In an ankle trainer the lower leg lies between two upright steel plates. Each needs a cushion on its inner face. Positions are from the ankle axis, along and square to the plate.
- Plate: front edge 22 mm ahead; rear edge 39 mm behind at 99 up, 44 at 120 up, 51 at 148 up, and further back above.
- Window to keep open, with corners at (0.5, 154), (29.5, 149.5), (6.5, 55) and (1.5, 55), as (behind, up).
- A 44 x 3 mm upright strap slot, centred 15 ahead and 89 up, stays usable.
- The foot tray's round ear, radius 31, turns about the axis only 2 mm off the plate.
- A calf trough starts above a line from (-22, 179) to (1, 175). A cross plate's front edge runs from (4, 41) to (17, 100), and its top edge back from there to (51, 97).
- Bare skin, sweat, daily wiping.
- 4,000 a year.

The leg only leans on this piece, so it needs softness and a surface that wipes clean, not strength. I use self-adhesive EVA foam, 3 mm thick, die-cut in one stroke with its window and strap slot. It sticks on one face only, and its front and back differ, so the two plates need mirrored pieces: the same die cuts 2,000 a year with the adhesive side up and 2,000 with it down.

The ear is the real constraint. It runs 2 mm off the plate, so 3 mm of foam would rub on it. The foam therefore stops on an arc of 35 mm about the ankle, 4 mm outside the ear. The pointed corner that this leaves at the lower front is rounded to 4 mm, since a sharp foam tip is the first place to peel.

Above, the edge runs from 177 mm up at the front to 168 at the back, just under the calf trough. Behind, it follows the cross plate's front edge with a gap of just under 2 mm, but only up to the window's foot at 55 mm. From there to 104 mm up the window reaches back to the cross plate and leaves no room for a rim, so in the foam it is open to the rear. Behind the window the foam passes over the cross plate's top, and meets the plate's rear edge between 99 and 120 mm up. Both metal parts can so be screwed flat to the plate without trapping foam.

The model, in FreeCAD:

```python
"""Calf liner."""

import FreeCAD as App
import Part
from FreeCAD import Vector

LINER_T = 3
PLATE_WINDOW = [(0.5, 154, 3), (29.5, 149.5, 3), (6.5, 55, 2), (1.5, 55, 2)]
SLOT_L, SLOT_W = 44, 3  # for 38 mm webbing
LOWER_SLOT = (-15, 89)
CALF_LINER = [(-22, 20, 0), (-22, 177, 1), (44, 168, 2), (44, 119.5, 0), (39, 99, 1), (17.5, 104, 0), (2, 42, 0), (0, 34, 0)]
CALF_LINER_GAP, CALF_LINER_R = 4, 4  # round the tray's ear, and at its lower front corner
EAR_R = 31


def upright_edges(shape):
    """The edges that run through the thickness."""
    return [e for e in shape.Edges if e.BoundBox.ZLength > LINER_T / 2]


def outline(corners):
    """A plate LINER_T thick through corners (u, v, radius)."""
    points = [Vector(u, v, 0) for u, v, radius in corners]
    plate = Part.Face(Part.makePolygon(points + points[:1])).extrude(Vector(0, 0, LINER_T))
    for u, v, radius in corners:
        if radius:
            corner = Vector(u, v, LINER_T / 2)
            edge = min(upright_edges(plate), key=lambda e: e.CenterOfMass.distanceToPoint(corner))
            plate = plate.makeFillet(radius, [edge])
    return plate


def upright_slot(x, y):
    """A slot along Y, centred on (x, y)."""
    r = SLOT_W / 2
    h = SLOT_L / 2 - r
    a, b = Vector(x + r, y - h, 0), Vector(x + r, y + h, 0)
    c, d = Vector(x - r, y + h, 0), Vector(x - r, y - h, 0)
    wire = Part.Wire([
        Part.LineSegment(a, b).toShape(),
        Part.Arc(b, Vector(x, y + h + r, 0), c).toShape(),
        Part.LineSegment(c, d).toShape(),
        Part.Arc(d, Vector(x, y - h - r, 0), a).toShape(),
    ])
    return Part.Face(wire).extrude(Vector(0, 0, LINER_T))


liner = outline(CALF_LINER)
liner = liner.cut(Part.makeCylinder(EAR_R + CALF_LINER_GAP, LINER_T))
lower_corner = min(upright_edges(liner), key=lambda e: e.CenterOfMass.y)
liner = liner.makeFillet(CALF_LINER_R, [lower_corner])
liner = liner.cut(outline(PLATE_WINDOW))
liner = liner.cut(upright_slot(*LOWER_SLOT))

result = liner.removeSplitter()
Part.show(result)
```
